- Joins a plastic sliding door to the two carriages that guide it up and down.
- Datum: midway between the carriages, at their centre height; distances forward are toward the door.
- Carriages: outward faces at 182 each side, four M3 threads at 20 × 20.
- Belt clamps on the same faces: two screws, 8 above and 8 below, 24.3 rearward.
- Door bosses: seats 87 forward, at 100 each side, 10 below and 95 above.
- The door's inside is 374 wide with R59 corners; its ribs leave 90 forward. A fixed lip passes at 79 forward.
- Another door's arms pass 11 outside the carriage faces.
- Belts push with 53 N in all; a hand may pull the door's lower edge, 60 below, with 50 N.
- 3,000 a year.

Door and carriages are joined around two corners, so the natural shape is a hoop: a front web with a leg running back outside each carriage. It is 2 mm steel, laser cut flat and powder coated, which leaves 9 mm to the other door's arms.

A sharp fold would run into the door's rounded corners. I roll both corners to 55 mm outside, which follows them closely.

The band is 50 mm high, to take the carriage's 20 × 20 pattern with a good edge. In front, a flat 224 mm wide web rises to 107 mm to reach the upper bosses. A window 170 mm wide and 62 mm high lightens it, and the raised web ends 17 mm short of the rolled corners.

The hand's pull twists the band: 50 N × 60 mm is 3 N m, half of it at each corner. In a 50 × 2 mm section, 3 × 1,500 / (50 × 2²) gives 23 MPa, which is modest.

The part in FreeCAD (millimetres):

```python
"""Lower bow. The brief's datum, midway between the carriages, lies at (0, -125, 0); forward is -y, up is +z."""

import math
import FreeCAD as App
import Part
from FreeCAD import Vector

BRACKET_T = 2
PROFILE = 20
UPRIGHT_X = 155
BOW_H = 50
DOOR_PLATE_T = 4
RAIL_X = UPRIGHT_X + PROFILE / 2 + DOOR_PLATE_T
RAIL_YS = (-125, -35)
CARRIAGE_H = 13
CARRIAGE_HOLES = 20
BOW_X, PACKER_H = RAIL_X + CARRIAGE_H, 11
BOW_FRONTS, BOW_RADII = (-212, -231), (55, 70)
BOW_SCREWS = [(x, z) for x in (-100, 100) for z in (-10, 95)]
BELT_BEHIND = 47
BELT_PITCH = 5
PULLEY_TEETH = 16
PITCH_R = BELT_PITCH * PULLEY_TEETH / (2 * math.pi)
CLAMP_SCREWS = [(-8, -10), (8, -10)]  # along the belt, and ahead of it
FRONT = Vector(0, -1, 0)
RIGHT = Vector(1, 0, 0)
SIDES = (-1, 1)


def grid(dx, dy, x=0, y=0):
    return [(x + i * dx / 2, y + j * dy / 2) for i in SIDES for j in SIDES]


BOW_HOLES = grid(CARRIAGE_HOLES, CARRIAGE_HOLES) + [(u, BELT_BEHIND - PITCH_R + v) for u, v in CLAMP_SCREWS]  # up, and behind the rail


def holes(places, d, up, z0=-10, z1=10):
    """Cylinders to cut, with their axes along up."""
    return [Part.makeCylinder(d / 2, z1 - z0, p + up * z0, up) for p in places]


def near(a, b):
    return abs(a - b) < 1e-4


def rounded(shape, radius, chosen):
    """Fillet the edges whose centres are chosen."""
    return shape.makeFillet(radius, [e for e in shape.Edges if chosen(e.CenterOfMass)])


door = 0

half, front, r, t = BOW_X + door * PACKER_H + BRACKET_T, BOW_FRONTS[door], BOW_RADII[door], BRACKET_T
end = RAIL_YS[door] + 34

outer = Part.makeBox(2 * half, end - front, BOW_H, Vector(-half, front, -BOW_H / 2))
outer = rounded(outer, r, lambda c: near(abs(c.x), half) and near(c.y, front))
inner = Part.makeBox(2 * (half - t), end - front, BOW_H, Vector(t - half, front + t, -BOW_H / 2))
inner = rounded(inner, r - t, lambda c: near(abs(c.x), half - t) and near(c.y, front + t))
hoop = outer.cut(inner)
hoop = rounded(hoop, 5, lambda c: near(c.y, end) and near(abs(c.z), BOW_H / 2))

plate = Part.makeBox(224, t, 107, Vector(-112, front, 0))
plate = rounded(plate, 10, lambda c: near(abs(c.x), 112) and near(c.z, 107))
window = Part.makeBox(170, t, 70, Vector(-85, front, 52 - 35))
window = rounded(window, 12, lambda c: near(abs(c.x), 85) and near(abs(c.z - 52), 35))
hoop = hoop.fuse(plate.cut(window)).removeSplitter()

hoop = hoop.cut(holes([Vector(x, front, z) for x, z in BOW_SCREWS], 4, FRONT))
hoop = hoop.cut(holes([Vector(s * half, RAIL_YS[door] + v, u) for s in SIDES for u, v in BOW_HOLES], 3.4, RIGHT))

result = hoop
Part.show(result)
```
